On a cleaning robot the squeegee beam is held by a part that swings about an upright pin. From that pin's axis (x sideways, y aft), the beam's two M8 clamping studs stand at (±154.8, 136.6), and a hand knob presses down on each. Midway between them, at (0, 150.5), the beam's suction port, 32 mm across, rises past this part. The beam lies under this part and weighs about 4 kg with its blades, centred some 150 mm behind the pin; it hangs freely when lifted. When it strikes something, it must come off rearward without damage. The swing pin has a 12 mm shank and is fixed to the part, as is a 14.3 mm stop pin at (0, 60). Centring springs pull on M5 posts at (±72, 68). Dirty water runs over all of it. We build 200 a year.

Letting the beam go rearward decides the shape: the studs sit in 8.6 mm notches that are open at the back, not in holes. Only the knobs' friction holds the beam, and after about 20 mm of travel the studs are free.

One flat plate, laser-cut from 4.76 mm stainless 304, does the rest. Two arms spread from the swing pin to the notches, and the gap between them is open at the back, so that the suction port has room and can leave with the beam. It also saves weight at the machine's tail.

The narrowest section is at the pin, 67 mm wide less its 12.2 mm hole. The hanging beam bends it with 4 × 9.81 × 150 = 5.9 N m, which is 28 MPa, so knocks have a wide margin.

Swing pin and stop pin drop into close holes and are welded. The spring posts screw into tapped M5 holes, which 4.76 mm of steel allows without nuts.

The part in OpenSCAD (millimetres):

```openscad
// Carrier. About the swing pin; the beam breaks away rearward out of its two open notches.

$fn = 96;

SIDES = [-1, 1];

PLATE = 4.76;
ARC_Y = -515;
BEAM_MID = 865.5;
KNOB_AT = 10.3;
SWING_Y = 200;
SWING_STOP = 60;
STOP_D = 14.287;
SPRING_X = 72;
SPRING_Y = [120, 268];
SPRING_POST = [6, 30, 5];

function unit(v) = v / norm(v);

// The points of a corner c between its neighbours a and b; c[2] is its radius.
function corner(a, c, b) =
    let (
        p = [c[0], c[1]],
        u = unit([a[0], a[1]] - p),
        v = unit([b[0], b[1]] - p),
        half = acos(u * v) / 2,
        middle = p + unit(u + v) * c[2] / sin(half),
        start = p + u * c[2] / tan(half) - middle,
        from = atan2(start[1], start[0]),
        sweep = sign(cross(-u, v)) * (180 - 2 * half),
        steps = max(1, ceil(abs(sweep) * $fn / 360))
    )
    [for (i = [0:steps])
        let (t = from + sweep * i / steps)
        middle + c[2] * [cos(t), sin(t)]];

// A polygon; the third number at a corner is its radius.
module outline(corners) {
    n = len(corners);
    polygon([for (i = [0:n - 1])
        each corner(corners[(i + n - 1) % n], corners[i], corners[(i + 1) % n])]);
}

// The corners of a figure that is symmetric about its y axis.
function mirrored(half) = concat(half,
    [for (i = [len(half) - 1:-1:0]) [-half[i][0], half[i][1], half[i][2]]]);

// An upright slot, w wide and h high overall.
module slot(w, h) {
    hull()
        for (s = SIDES)
            translate([0, s * (h - w) / 2])
                circle(d = w);
}

function on_arc(radius, turn) = radius * [sin(turn), cos(turn)];

knob = on_arc(BEAM_MID, KNOB_AT);
x = knob[0];
y = knob[1] + ARC_Y - SWING_Y;

linear_extrude(PLATE)
    difference() {
        outline(mirrored([
            [24, -24, 20],
            [50, 42, 30],
            [x + 20, y - 28, 10],
            [x + 20, y + 16, 5],
            [x - 20, y + 16, 5],
            [x - 50, y - 22, 20],
            [40, SWING_STOP + 22, 30]
        ]));
        for (s = SIDES)
            translate([s * x, y + 20])
                slot(8.6, 48.6);
        circle(d = 12.2);
        translate([0, SWING_STOP])
            circle(d = STOP_D + 0.2);
        for (s = SIDES)
            translate([s * SPRING_X, SPRING_Y[1] - SWING_Y])
                circle(d = SPRING_POST[2]);
    }
```
